A robot vacuum cleaner's right drive wheel hangs on a sprung arm. This cover closes the chassis below the arm and carries its pivots. Sizes in mm from the cleaner's centre at floor level: x outward, y rearward, z up.

- Opening: x 69.2 to radius 143, y -67.6 to -33.8; inside x 92.6 it runs to y -25.
- Underside: flush at z 10, rising from radius 126 to z 18 at radius 143. It dips toward a brush housing at (90, -89.5): z 10 at radius 31, z 7 at 23.
- Pivots: two 5 mm trunnions on the axis y -46.5, z 30, at x 73.2 to 76.7 and 128.3 to 131.8. Between them the arm's body is round about the same axis: up to 28.6 across, and 25.2 outside x 117. The arm enters from above; the chassis closes the space over z 32.7. Load 20 N each.
- Full drop: the arm's round case, 32.8 across, must stop with its axis at y -29.1, z 31, from x 113 outward. Load 20 N.
- Switch: 12.8 x 5.8, foot at z 22.4, centre (84.5, -29.4), wires below.
- Fixing points: (87.2, -64.2, 14), (74, -31.3, 14), (131.2, -55, 20.5).
- 50,000 a year.

Pivots, drop stop and switch all have to agree with each other, so one PC-ABS moulding holds all three. The arm can then be laid in at the bench and the module fitted as a unit.

The skin is 2.4 thick, thinned to about 1.6 where it clears the arm's case, follows the underside and has 0.3 of play in the opening. Two cheeks, about 10 wide and tapering from 3.17 thick at the root to 2.8 at the top, carry the trunnions in slots that are open at the top. The chassis closes them once the cover is in place, so no caps are needed. The worst push is along the pivot axis: at 20 N a cheek then sees 20 × 17.6/(9.9 × 3.17²/6) = 21 MPa at its root. This plastic bears that, but a sharp corner at the root can treble it to over 60 MPa, past the yield of about 50. The inner cheek therefore has a 0.8 radius all round its root; the peak in the cheek is then about 1.5 × 21 = 32 MPa. The outer cheek stands on the rising skin, so its root lies only 13 below the axis and sees less: 20 × 13/(9.8 × 3.04²/6) = 17 MPa, with a peak of about 1.5 × 17 = 26 MPa. It has the radius on the arm's side, which the push puts in tension; the room cut for the arm's body ends in it. The far side is only pressed, and stays plain.

A block at x 113.5 to 118.5 stops the arm. Its top is hollowed to the case's own radius, so the load spreads over a surface.

The switch presses into a socket 0.04 smaller than its body, with room below for terminals and wires. Three screws hold the cover from below. A flat on the outer corner takes the gate.

The part in CadQuery (millimetres):

```python
"""Wheel cover right."""

import math
import cadquery as cq


def polar(r, angle, at=(0, 0)):
    return at[0] + r * math.cos(math.radians(angle)), at[1] + r * math.sin(math.radians(angle))


DRAFT = 0.6
WALL = 3
COVER_WALL = 2.4
THIN_COVE = 0.8  # radius at the cheeks' roots
SMALL_CLEAR = 2.6
SMALL_SINK = 5.4
UNDER = 10  # floor clearance
FLAT_R, CREASE_R, CREASE_Z, CURL_Z = 126, 143, 18, 21
MODULE = 0.6
PINION_Z = 12
GEAR_Z = 46
CENTRES = MODULE * (PINION_Z + GEAR_Z) / 2
CASE_R = 16.4
MOTOR_D = 24.4
TYRE_D = 65
PIVOT, ARM_L, DROP = (-46.5, 30), 50, 23.4  # y and z of the arm's pivot; its drop in degrees
ARM_ANGLE = math.degrees(math.asin((TYRE_D / 2 - PIVOT[1]) / ARM_L))
G1_ANGLE = ARM_ANGLE + math.degrees(math.acos((ARM_L ** 2 - 3 * CENTRES ** 2) / (2 * CENTRES * ARM_L)))
TRUNNION_D = 5
CHEEKS_X = (73.2, 128.6)
KEEPER_Z = 32.7
DROP_SWITCH_AT = (84.5, -29.4, 23.9)
COVER_X, COVER_Y = 69.2, (-67.6, -33.8, -25)  # inner edge; front, well and rear edges
COVER_GATE_X = 137.8  # a flat for the gate at the outer corner
WELL_X = (92.6, 113.4, 130.5)
COVER_SCREWS = [(87.2, -64.2, 14), (74, -31.3, 14), (131.2, -55, 20.5)]  # with the height of the chassis boss
BRUSH_AT = (90, -89.5)
BRUSH_BOSS_Z = 7
GAP = 0.3  # between the cover and the chassis


def prism(w, l, at, z0, z1, draft=DRAFT):
    """A rectangle extruded from z0 to z1. It narrows toward z1 by the draft, or widens if that is negative."""
    if draft < 0:
        more = 2 * abs(z1 - z0) * math.tan(math.radians(-draft))
        w, l, z0, z1, draft = w + more, l + more, z1, z0, -draft
    return cq.Workplane("XY", origin=(at[0], at[1], z0)).rect(w, l).extrude(z1 - z0, taper=draft)


def rod(d, z0, z1, at=(0, 0)):
    return cq.Workplane("XY", origin=(at[0], at[1], z0)).circle(d / 2).extrude(z1 - z0)


def post(d, root, tip, at=(0, 0)):
    """A drafted boss, d across at its tip; as a cut, a hole that is d across at its end."""
    root_r = d / 2 + (tip - root) * math.tan(math.radians(DRAFT))
    return cq.Workplane(obj=cq.Solid.makeCone(root_r, d / 2, tip - root, cq.Vector(at[0], at[1], root)))


def turned(corners, inset=0, radius=0):
    """A ring with corners (r, z), set in all round; the radius is at its outer bottom edge."""
    profile = cq.Workplane("XZ").polyline(corners).close()
    if inset:
        profile = profile.offset2D(-inset, "intersection")
    ring = profile.revolve(360, (0, 0, 0), (0, 1, 0))
    if radius:
        ring = ring.edges("<Z").edges(cq.selectors.RadiusNthSelector(-1)).fillet(radius - inset)
    return ring


def across(d, at, x0, x1):
    """A cylinder along x, at (y, z)."""
    return cq.Workplane("YZ", origin=(x0, at[0], at[1])).circle(d / 2).extrude(x1 - x0)


def belly(inset=0):
    """The chassis from outside, or the room within it, around the wheel cover."""
    bowl = turned([(40, UNDER), (FLAT_R, UNDER), (CREASE_R, CREASE_Z), (CREASE_R + 0.8, CURL_Z), (CREASE_R + 0.8, 40), (40, 40)], inset, 12)
    mound = turned([(10, BRUSH_BOSS_Z), (23, BRUSH_BOSS_Z), (31, UNDER), (44, 20), (44, 30), (10, 30)], inset, 10)
    mound = mound.translate((BRUSH_AT[0], BRUSH_AT[1], 0))
    mound = mound.intersect(turned([(40, 5), (124, 5), (152, 20.4), (152, 40), (40, 40)], inset))
    return bowl.union(mound)


def cover_plan(height):
    """The wheel cover."""
    left, step = COVER_X + GAP, WELL_X[0] - GAP
    front, well, rear = COVER_Y[0] + GAP, COVER_Y[1] - GAP, COVER_Y[2] - GAP
    return (
        cq.Workplane("XY")
        .polyline([(left, front), (COVER_GATE_X, front), (COVER_GATE_X, well), (step, well), (step, rear), (left, rear)])
        .close()
        .extrude(height)
        .edges("|Z and <X and <Y").fillet(3 - GAP)
        .edges("|Z and <X and >Y").fillet(4 - GAP)
        .intersect(cq.Workplane("XY").circle(CREASE_R - GAP).extrude(height))
    )


def make_wheel_cover_right():
    py, pz = PIVOT
    sx, sy, sz = DROP_SWITCH_AT
    dropped = polar(CENTRES, G1_ANGLE - DROP, PIVOT)
    outside = belly()
    cover = cover_plan(COVER_SCREWS[2][2]).intersect(outside).cut(belly(COVER_WALL))

    # cheeks for the arm's trunnions, its drop stop, the drop switch's socket and the screw bosses
    room = belly(WALL / 2)
    inner = [prism(3.3, 10, (x + 1.5, py), 5, KEEPER_Z - 0.2, 0.5) for x in CHEEKS_X]
    inner[1] = inner[1].union(prism(2.6, 10, (CHEEKS_X[1] - 0.3, py), 5, 19, 0.5))  # a foot, from which the arm's room cuts the outer cheek's radius
    inner.append(prism(5, 4.9, (116, COVER_Y[1] - GAP - 2.45), 5, 16.4))
    inner.append(prism(15.2, 8.1, (sx, sy), 5, sz + 0.8, 0.5))
    (x, y, z), (x2, y2, z2) = COVER_SCREWS[:2]
    inner.append(post(8.2, 5, z, (x, y)).intersect(prism(30, 30, (x, COVER_Y[0] + GAP + 15), 5, z)))
    inner.append(post(8.2, 5, z2, (x2, y2)))
    for feature in inner:
        cover = cover.union(feature.intersect(room))

    # radius all round the inner cheek's root
    floor = UNDER + COVER_WALL
    cover = cover.edges(
        cq.selectors.BoxSelector((CHEEKS_X[0] - 1, py - 5.1, floor - 0.01), (CHEEKS_X[0] + 4, py + 5.1, floor + 0.01))
    ).fillet(THIN_COVE)

    x, y, z = COVER_SCREWS[2]
    boss = (
        cq.Workplane("XY", origin=(x - 1, y + 0.4, 10))
        .slot2D(math.hypot(2, 0.8) + 6.6, 6.6, math.degrees(math.atan2(0.8, -2)))
        .extrude(z - 10, taper=DRAFT)
    )
    cover = cover.union(boss.intersect(outside)).union(rod(6.3, z - 1.6, z, (x, y)))

    # its rounded rim leaves the radius at the outer cheek's root
    arm_room = across(MOTOR_D + 1.6, PIVOT, 124, CHEEKS_X[1]).faces(">X").edges().fillet(THIN_COVE)
    cover = (
        cover
        .cut(across(2 * CASE_R, dropped, 112.6, 119))
        .cut(across(2 * CASE_R + 0.8, dropped, 119, CHEEKS_X[1] - 0.2))
        .cut(arm_room)
    )

    r = TRUNNION_D / 2 + 0.1
    for x in CHEEKS_X:
        cover = cover.cut(
            cq.Workplane("YZ", origin=(x - 1, py, pz))
            .moveTo(-r, 10)
            .lineTo(-r, 0)
            .threePointArc((0, -r), (r, 0))
            .lineTo(r, 10)
            .close()
            .extrude(5)
        )

    cover = (
        cover
        .cut(prism(12.76, 5.76, (sx, sy), sz - 1.5, 30, -0.5))
        .cut(prism(11.4, 4, (sx, sy), 13, sz, -0.5))
        .cut(prism(11.4, 4, (sx, sy + 3), 15, 30, -0.5))
    )
    for x, y, z in COVER_SCREWS:
        cover = cover.cut(post(SMALL_SINK, 0, z - 1.6, (x, y))).cut(rod(SMALL_CLEAR, 0, z + 1, (x, y)))
    return cover


result = make_wheel_cover_right()
```
